Design the carrier that lines up motor, reducer, bearing and brake in a robot's elbow joint. It must slide into the cast housing from the front with the motor inside. Distances run rearward from the housing's front ledge.

- Housing: bore Ø127 from 0 to 17 mm; twelve M5 threads in the ledge on Ø137; recess Ø148 in front.
- Reducer: flange Ø147 with matching holes, seated 4 mm ahead of the ledge; body Ø122 back to 33 mm.
- Stator: Ø115, from 42.5 to 64.5 mm; windings Ø109.4, 6.5 mm longer at each end; three 3.2 mm leads with a plug at the rear.
- Rotor bearing: Ø78 × 10, front at 75 mm, with a 2 mm wave spring behind.
- Brake: seated at 90 mm, three M4 screws on Ø92.
- Rear cup: bore Ø114, laps the last 6 mm.

From 51 mm rearward, power cables pass 61.5 mm from the axis. Peak torque is 600 N m; stator heat must leave. 200 a year.

Four units have to share one axis, so I turn the sleeve from 6061 bar. The alloy also takes the stator's heat to the casting.

A 4 mm flange lies between reducer and ledge, and the reducer's own twelve screws clamp it. The 600 N m therefore passes straight into the housing, at about 730 N a screw. Behind the flange, Ø126.88 pilots in the housing. The wall there is only 2.4 mm, and the casting surrounds its first 17 mm.

Further back the outside drops to Ø122, clear of the cables. The stator is bonded in a Ø115.06 bore against a shoulder, with a 3.5 mm wall round it.

The rear wall is 15 mm thick. It holds the bearing and spring in a Ø78.02 seat 12 mm deep, with a 3 mm lip behind, and its three M4 threads take the brake. The last 6.5 mm is turned to Ø113.96 for the cup.

A 12 mm slot, open to the rear, lets the motor's leads lie inside the outline while the sleeve passes the bore.

CAD program (CadQuery, mm):

```python
"""Medium motor sleeve. z runs forward, toward the reducer; the housing's front ledge is at z = 53, so a place d mm behind it is at z = 53 - d."""

import cadquery as cq

CLEAR = {3: 3.4, 4: 4.5, 5: 5.5, 6: 6.6, 8: 9.0, 12: 13.5, 16: 17.5}
FIT = 0.04
PILOT = 0.12
BOND = 0.06
BEARING_FIT = 0.02  # inner ring tight (m5), outer ring sliding (H7)
LEAD_IN = 0.5

SPRING_T = 2
FLANGE_SCREWS = 12
CARRIER_LAP = 6
LEAD_SLOT = 12

seam = 84  # z of the neck's end

# Gear
gear_flange = 147
gear_circle = 137
gear_m = 5
gear_body = 122
gear_depth = 37
gear_out_z = 27
gear_length = 72.5

# Motor
motor_d = 115
motor_stack = 22
motor_winding = 6.5

bearing = (60, 78, 10)  # bore, outside, width
brake_circle, brake_m = 92, 4
pilot, slim, flange_t, carrier_seat = 127, 122, 4, 114  # pilot diameter, rear diameter, flange thickness, seat of the board carrier

seat = seam - gear_out_z
ledge = seat - flange_t
input_end = seam + 1 - gear_length
stack_front = input_end - 2
stack_back = stack_front - motor_stack
bulkhead = stack_back - motor_winding - 4
rear = bulkhead - bearing[2] - SPRING_T - 3


def chamfered(profile):
    """A turned section from corners (diameter, z) or (diameter, z, chamfer), as (radius, z)."""
    p, out = [cq.Vector(q[0] / 2, q[1]) for q in profile], []
    for k, q in enumerate(profile):
        cut = [p[k] + (p[n % len(p)] - p[k]).normalized() * q[2] for n in (k - 1, k + 1)] if len(q) > 2 else [p[k]]
        out += [(round(v.x, 4), round(v.y, 4)) for v in cut]
    return out


race = bearing[1] + BEARING_FIT
floor = seat - gear_depth - 1
lip = bulkhead - bearing[2] - SPRING_T
lap = rear + CARRIER_LAP + 0.5

sleeve_profile = [
    (race - 6, rear),
    (carrier_seat - FIT, rear, LEAD_IN),
    (carrier_seat - FIT, lap),
    (slim, lap),
    (slim, floor - 8),
    (pilot - PILOT, floor - 4),
    (pilot - PILOT, ledge),
    (gear_flange, ledge),
    (gear_flange, seat),
    (gear_body + FIT, seat, LEAD_IN),
    (gear_body + FIT, floor),
    (motor_d + BOND, floor, LEAD_IN),
    (motor_d + BOND, stack_back),
    (motor_d - 3, stack_back),
    (motor_d - 3, bulkhead),
    (race, bulkhead, LEAD_IN),
    (race, lip),
    (race - 6, lip),
]

flange_screws = (
    cq.Workplane("XY", origin=(0, 0, ledge))
    .polarArray(gear_circle / 2, 0, 360, FLANGE_SCREWS)
    .circle(CLEAR[gear_m] / 2)
    .extrude(flange_t)
)

# threads are plain, at the major diameter
brake_screws = (
    cq.Workplane("XY", origin=(0, 0, rear))
    .polarArray(brake_circle / 2, 90, 360, 3)
    .circle(brake_m / 2)
    .extrude(bulkhead - rear)
)

lead_slot_end = stack_back - 2

# open to the rear: the motor's leads lie in it, their plug going ahead, while the sleeve passes its pilot bore
lead_slot = (
    cq.Workplane("XY", origin=(0, 0, rear))
    .center(-pilot / 2, 0)
    .slot2D(pilot - motor_d + LEAD_SLOT, LEAD_SLOT)
    .extrude(lead_slot_end - rear)
)

sleeve = (
    cq.Workplane("XZ")
    .polyline(chamfered(sleeve_profile))
    .close()
    .revolve(360, (0, 0), (0, 1))
    .cut(flange_screws)
    .cut(brake_screws)
    .cut(lead_slot)
)

result = sleeve
```
